This part gathers the torque of three planets in a robot joint's first gear stage, 45 N·m at peak, and hands it to the sun of the next stage. Measured from its front end, it runs in a ball bearing of 15 mm bore at 0 to 4 mm (inner ring 17 mm outside), and the part that holds the bearing, which turns more slowly, ends at 4 mm too. The planets' hardened pins, 4 mm m6 and 14 mm long, stand at 13.5 mm radius from 4.5 mm rearward; a cage that holds their far ends sits at 7.8 mm, on three M3 screws midway between them on a 30.5 mm circle. The sun comes in from the front with 15 teeth of module 0.8, topped to 12.2 mm. Nothing else stops the pins from creeping forward. There's room for 46 mm across, in grease, and we build 1,000 a year.

A journal, a collar and a disc in one piece of 42CrMo4, turned from bar: the steel is there for the thin wall between sun and bearing. The sun's own teeth serve as the spline, broached through the full 7.8 mm. At peak that puts about 80 MPa on the flanks and leaves 1.4 mm of steel under the 15 mm journal.

The 16.6 mm collar touches only the bearing's inner ring and holds the disc 0.5 mm clear of the bearing's holder. The disc is 36 mm across and 3.3 mm thick, so that the pins end flush with its front.

Each pin carries 45 / (3 x 0.0135) = 1.1 kN. Since only the press keeps it from walking out, its hole is reamed to 3.98 mm, tight on an m6 pin. The three M3 threads go right through the disc.

The part in CadQuery (millimetres):

```python
"""First carrier."""

from math import acos, cos, degrees, pi, radians, sin, tan
import cadquery as cq

LEAD_IN = 0.3
EDGE = 0.2
SMALL_PRESS = 0.02
PIN_OVER = 0.008  # a bought dowel is m6
SEAT = 0.006  # k5 on a bearing's journal
M3 = 3
TAP_MOUTH = 0.3  # countersink over the thread's diameter
CARRIER_BEARING = (15, 21, 4, 17)  # 6702
FIRST_NEEDLES = (4, 7, 7)
WASHER_THICK = 0.5

PRESSURE_ANGLE, PLANETS = 25, 3
SHIFT = 0.2  # outward on the suns
THINNING = 0.025  # off each tooth
FIRST_MODULE, FIRST_SUN_TEETH, FIRST_PLANET_TEETH = 0.6, 12, 33
SECOND_MODULE, SECOND_SUN_TEETH = 0.8, 15
FIRST_ORBIT = FIRST_MODULE * (FIRST_SUN_TEETH + FIRST_PLANET_TEETH) / 2
PLANET_ANGLE = -90
POST_ANGLE = PLANET_ANGLE + 180 / PLANETS
FIRST_WIDTH = FIRST_NEEDLES[2]
FIRST_PIN_D = FIRST_NEEDLES[0] + PIN_OVER
FIRST_PIN_HOLE = FIRST_NEEDLES[0] - SMALL_PRESS  # P7: only this press keeps a first planet's pin from walking out to the front
END_PLAY = 0.1  # each side of a planet
PLANET_LIFT = WASHER_THICK + END_PLAY
RUNNING_GAP = 0.5  # between a turning face and its neighbour
CAGE_CIRCLE = 30.5
FIRST_POSTS = FIRST_WIDTH + 2 * PLANET_LIFT
FIRST_PIN_LENGTH = 14
CARRIER_D, CARRIER_COLLAR_D = 36, 16.6
FIRST_CAGE_PLATE = 2.5
FIRST_CAGE_LENGTH = FIRST_POSTS + FIRST_CAGE_PLATE
CARRIER_DISC = FIRST_PIN_LENGTH - FIRST_CAGE_LENGTH
CARRIER_LENGTH = CARRIER_BEARING[2] + RUNNING_GAP + CARRIER_DISC
SPLINE_D, SPLINE_BORE = 12.2, 10.5  # the second sun's teeth, topped


def polar(radius, angle):
    return radius * cos(radians(angle)), radius * sin(radians(angle))


def gear_outline(module, teeth, tip_d, turn=0):
    """Spur teeth out to tip_d, the first one at turn; each flank is two arcs through five points of the involute."""
    pressure = radians(PRESSURE_ANGLE)
    base, root, tip = module * teeth * cos(pressure) / 2, module * (teeth + 2 * SHIFT - 2.5) / 2, tip_d / 2
    at_base = (pi / 2 + 2 * SHIFT * tan(pressure) - THINNING / module) / teeth + tan(pressure) - pressure
    radii = [base + (tip - base) * (k / 4) ** 2 for k in range(5)]
    flank = [(r, degrees(at_base - tan(acos(base / r)) + acos(base / r))) for r in radii]
    foot, pitch = flank[0][1], 360 / teeth
    outline = cq.Workplane("XY").moveTo(*polar(root, turn - foot))
    for k in range(teeth):
        middle = turn + k * pitch
        rise = [polar(r, middle - half) for r, half in flank]
        fall = [polar(r, middle + half) for r, half in reversed(flank)]
        outline = (
            outline.lineTo(*rise[0])
            .threePointArc(rise[1], rise[2])
            .threePointArc(rise[3], rise[4])
            .threePointArc(polar(tip, middle), fall[0])
            .threePointArc(fall[1], fall[2])
            .threePointArc(fall[3], fall[4])
            .lineTo(*polar(root, middle + foot))
            .threePointArc(polar(root, middle + pitch / 2), polar(root, middle + pitch - foot))
        )
    return outline.close()


# journal, collar and disc, with the bore
carrier = (
    cq.Workplane("XY")
    .circle((CARRIER_BEARING[0] + SEAT) / 2)
    .extrude(CARRIER_BEARING[2])
    .faces(">Z")
    .workplane()
    .circle(CARRIER_COLLAR_D / 2)
    .extrude(RUNNING_GAP)
    .faces(">Z")
    .workplane()
    .circle(CARRIER_D / 2)
    .extrude(CARRIER_DISC)
    .faces(">Z")
    .workplane()
    .hole(SPLINE_BORE)
)
carrier = carrier.faces("<Z").edges().chamfer(LEAD_IN)
carrier = carrier.edges("%CIRCLE").edges(cq.selectors.RadiusNthSelector(-1)).chamfer(EDGE)

# spline for the second sun
carrier = carrier.cut(gear_outline(SECOND_MODULE, SECOND_SUN_TEETH, SPLINE_D, PLANET_ANGLE).extrude(CARRIER_LENGTH))

# planet pins and cage screws
carrier = (
    carrier.faces(">Z")
    .workplane(origin=(0, 0, CARRIER_LENGTH))
    .polarArray(FIRST_ORBIT, PLANET_ANGLE, 360, PLANETS)
    .cskHole(FIRST_PIN_HOLE, FIRST_PIN_D + 2 * LEAD_IN, 90)
    .faces(">Z")
    .workplane(origin=(0, 0, CARRIER_LENGTH))
    .polarArray(CAGE_CIRCLE / 2, POST_ANGLE, 360, PLANETS)
    .cskHole(M3, M3 + TAP_MOUTH, 90)
)

result = carrier
```
